At the back of a gripper's 16 mm cylinder, this part closes the bore and backs up the return spring; 5,000 a year. A 16 mm circlip holds it from behind, and from the circlip's front face the spring, 8.4 mm across and pushing with 12 to 20 N, must bear 1.2 mm forward, the edge of a 1.5 mm vent hole lies at 3.85 mm, and the piston comes as near as 3.7 mm. The chamber ahead of it breathes through a filter at the vent, so it holds no working pressure, but dust must not get in round the edge, where a 14 × 1 mm O-ring is to seal.

The load is only the spring's 20 N, so a light disc will do: turned from 6061-T6 bar and anodised.

The cap is 3.2 mm long. That leaves 0.5 mm to the piston at its nearest and keeps the vent hole open. Its 15.94 mm outside slides into the bore by hand.

The O-ring groove is 14.4 mm across and 1.5 mm wide. It leaves 0.8 mm for the 1 mm cord, a 20% squeeze.

A pocket 9 mm across centres the spring and sinks it 2 mm into the cap, down to a 1.2 mm floor. The spring gains that length without a longer cylinder. The front edges are chamfered 0.3 mm to guide the cap into the bore and the spring into its pocket.

CAD program (build123d, mm):

```python
"""Rear cap."""

from build123d import *

LEAD_IN = 0.3  # at mouths and ends that are fitted together
CAP_D, CAP_LENGTH = 15.94, 3.2
CAP_GROOVE_Z, CAP_GROOVE_WIDTH, CAP_GROOVE_D = 0.85, 1.5, 14.4  # for an O-ring 14 x 1
CAP_FLOOR = 1.2
SPRING_POCKET_D = 9

r, groove, pocket, c = CAP_D / 2, CAP_GROOVE_D / 2, SPRING_POCKET_D / 2, LEAD_IN
groove_end = CAP_GROOVE_Z + CAP_GROOVE_WIDTH
with BuildPart() as cap:
    with BuildSketch(Plane.XZ):
        with BuildLine():
            Polyline((0, 0), (r, 0), (r, CAP_GROOVE_Z), (groove, CAP_GROOVE_Z), (groove, groove_end), (r, groove_end),
                     (r, CAP_LENGTH - c), (r - c, CAP_LENGTH), (pocket + c, CAP_LENGTH), (pocket, CAP_LENGTH - c),
                     (pocket, CAP_FLOOR), (0, CAP_FLOOR), close=True)
        make_face()
    revolve(axis=Axis.Z)

result = cap.part
```
